Needed: 1500 a year of a part that sets the slip torque of a small clutch on a robot's motor shaft, and keeps that setting for years. Levels are above the bulkhead.

- The shaft has an M35 × 1 thread from 3.0 to 8.5.
- A disc spring, Ø44 × Ø35.2, lies below. When set, its inner edge stands at 4.86. It needs up to 580 N.
- Slip torque is set on the bench at 3.5 or 1.7 N m, depending on the joint, with the spring in place.
- An encoder ring, Ø44 outside, is later pressed onto a Ø32 seat above, from 9.0 to 11.5. It must come off again for service without being gripped.
- A solenoid stands 25 mm from the axis, from 5.5 upward.
- The shaft turns at up to 3600 rpm, and vibrates.

The job is fine adjustment in a low space: 4.1 mm between spring and encoder ring. I turn a plain ring from C45 tube, 3.6 mm high, and blacken it. That gives over three turns of thread for 580 N, and leaves 0.5 mm under the encoder ring.

Its Ø44 outside matches the spring and stays 3 mm clear of the solenoid. There is no room for a hexagon, so four Ø2 holes in the rim take a pin spanner.

A radial hole into the bore takes an M2 set screw, whose brass tip locks the setting without spoiling the shaft's thread. The hole is cut 4 mm to each side of radius 20.5, so it runs from the bore at 17.5 out through the rim at 22, and the key reaches the screw 1.5 mm below the rim.

The nut's top also faces the encoder ring. Unscrewed, it pushes that ring off its seat evenly, so no puller has to grip the magnet.

CAD program (CadQuery, mm):

```python
"""Arm brake nut. Turned with a pin spanner until the clutch slips at 3.5 or 1.7 N m (large or medium joint), and locked by a set screw. That holds 1.4 times the weight at full reach;
driven backward through the gear it makes 560 or 272 N m, at most 0.7 of the gear's shock torque. Unscrewed, it jacks the motor's encoder ring off."""

import cadquery as cq

SET_M = 2  # brass-tipped set screws
STAR_Z = 1
STAR_T = 1.9
KEYED_T = 0.76
SPRING_CONE = 0.2  # what is left of the disc spring's cone when it is set
NUT_T = 3.6
NUT_HOLE = 2
NUT_HOLES = 4
SET_ANGLE = 180

JOURNAL = 35
RING_D = 44
SPRING_T = 1

nut_z = STAR_Z + STAR_T + KEYED_T + SPRING_T + SPRING_CONE
mid_z = nut_z + NUT_T / 2


def radial(d, r0, r1, angle):
    """A round cutter pointing outward, from radius r0 to r1."""
    return (
        cq.Workplane("YZ", origin=(r0, 0, mid_z))
        .circle(d / 2)
        .extrude(r1 - r0)
        .rotate((0, 0, 0), (0, 0, 1), angle)
    )


nut = cq.Workplane("XY", origin=(0, 0, nut_z)).circle(RING_D / 2).circle(JOURNAL / 2).extrude(NUT_T)

for i in range(NUT_HOLES):
    nut = nut.cut(radial(NUT_HOLE, RING_D / 2 - NUT_HOLE, RING_D / 2 + 1, 360 * (i + 0.5) / NUT_HOLES))

result = nut.cut(radial(SET_M, JOURNAL / 2 - 1, RING_D / 2 + 1, SET_ANGLE))
```
